In a small gripper, a central pinion pushes each jaw through a toothed piece carried on two ball carriages. Design that piece. Datum: x 0 at the jaw's inner face, y 0 on the pinion's axis when meshed, z 0 on the carriage tops; mm.

- Pinion: module 0.5, 20 teeth, 20°, teeth thinned by 0.07 for backlash, spanning z −2.5 to 3.5. It meshes from x 0 to −13. The piece is lowered into mesh from above.
- Carriages: 16 x 12, centred at x 1.75 and −14.75, y 13; M2 threads 1.5 deep at y 9 and 17; datum side at y 7.
- Jaw: underside at z 4; fixed 3 mm m6 pins at (−9, 9) and (7, 9), 3.5 long; M2.5 screws at (−4.5, 14) and (6, 14). It must go on by hand.
- A stop pin meets the end at x 10, y 6.5.
- Side wall at y 20.5.
- Loads: 116 N at the teeth, 431 N at each carriage.
- Greased; 1,000 a year.

The teeth set the material: 42CrMo4, bought tempered, so nothing distorts after cutting. The piece is milled as a straight bar 30.5 mm long and 4 mm thick. Nothing stands in front of the teeth, and the cutter runs out freely at both ends.

Fifteen tooth gaps run from x −18.9 to 3.1, beyond both ends of the mesh. A lip 1.5 mm deep bears on the carriages' datum side, which fixes the distance to the pinion. It also makes the toothed face 5.5 mm high. A 0.6 mm chamfer along its lower edge leads the teeth into mesh from above.

The jaw's pins enter a 3.02 mm hole and a slot 4 mm long. The hole places the jaw and the slot only clocks it, so the scatter of the pin spacing can't bind. The carriage screws' heads sink 2.3 mm, clear of the jaw, and leave 1.7 mm of steel under them.

CAD program (CadQuery, mm):

```python
"""Rack."""

from math import pi, radians, tan
import cadquery as cq

CLEARANCE = {2: 2.4, 2.5: 2.9, 3: 3.4, 4: 4.5}
COUNTERBORE = {2: 4.2, 2.5: 5.5, 3: 6, 4: 7.5}
STROKE = 26
TRAVEL = STROKE / 2
GUIDE_Y = 13
CARRIAGE_W = 12
CARRIAGE_HOLES = (-4, 4)
CARRIAGE_PITCH = 16.5
CARRIAGES = [(side * CARRIAGE_PITCH - TRAVEL) / 2 for side in (-1, 1)]
CARRIAGE_SCREWS = [(x, GUIDE_Y + y) for x in CARRIAGES for y in CARRIAGE_HOLES]
GUIDE_SCREW_M = 2
CARRIAGE_SCREW_SINK = 2.3
MODULE, TEETH, PRESSURE_ANGLE = 0.5, 20, 20
PITCH_R = MODULE * TEETH / 2
TOOTH_PITCH = pi * MODULE
DEDENDUM = 1.25 * MODULE
TOOTH_LEAD = 0.6  # chamfer on the ends with which the teeth slide into mesh
RACK_T, RACK_LIP, RACK_TIP, RACK_END, RACK_BACK = 4, 1.5, -20.5, 10, 20
RACK_FRONT, RACK_SHOULDER = PITCH_R - MODULE, GUIDE_Y - CARRIAGE_W / 2
RACK_GAPS = range(-12, 3)  # tooth gaps, counted in pitches from the jaw's face
RACK_SLOT_AT, RACK_HOLE_AT = (-9, 9), (7, 9)  # one dowel places the jaw by a round hole, the other clocks it by a slot
RACK_SCREWS = [(x, 14) for x in (-4.5, 6)]
RACK_DOWEL = 3
RACK_DOWEL_HOLE = RACK_DOWEL + 0.02  # the jaw's m6 pins slip into the rack with no load on the ball guides
RACK_SLOT_L, RACK_SLOT_W = 4, RACK_DOWEL_HOLE
RACK_SCREW_M = 2.5

flank = tan(radians(PRESSURE_ANGLE))
mouth, root = TOOTH_PITCH / 4 + MODULE * flank, TOOTH_PITCH / 4 - DEDENDUM * flank

lip = (
    cq.Workplane()
    .box(RACK_END - RACK_TIP, RACK_SHOULDER - RACK_FRONT, RACK_LIP, centered=False)
    .translate((RACK_TIP, RACK_FRONT, -RACK_LIP))
)
gap_profile = cq.Sketch().polygon(
    [(-mouth, -MODULE), (mouth, -MODULE), (root, DEDENDUM), (-root, DEDENDUM), (-mouth, -MODULE)]
)
gaps = (
    cq.Workplane()
    .pushPoints([(gap * TOOTH_PITCH, PITCH_R) for gap in RACK_GAPS])
    .placeSketch(gap_profile)
    .extrude(RACK_T, both=True)
)

rack = (
    cq.Workplane()
    .box(RACK_END - RACK_TIP, RACK_BACK - RACK_FRONT, RACK_T, centered=False)
    .translate((RACK_TIP, RACK_FRONT, 0))
    .edges("|Z and >Y")
    .fillet(1)
    .union(lip)
    .faces("<Z")
    .edges("<Y")
    .chamfer(TOOTH_LEAD)
    .cut(gaps)
)
rack = (
    rack.faces(">Z")
    .workplane(origin=(0, 0, RACK_T))
    .pushPoints(CARRIAGE_SCREWS)
    .cboreHole(CLEARANCE[GUIDE_SCREW_M], COUNTERBORE[GUIDE_SCREW_M], CARRIAGE_SCREW_SINK)
    .pushPoints(RACK_SCREWS)
    .hole(RACK_SCREW_M)
    .pushPoints([RACK_HOLE_AT])
    .hole(RACK_DOWEL_HOLE)
    .pushPoints([RACK_SLOT_AT])
    .slot2D(RACK_SLOT_L, RACK_SLOT_W)
    .cutBlind(-RACK_T)
)

result = rack
```
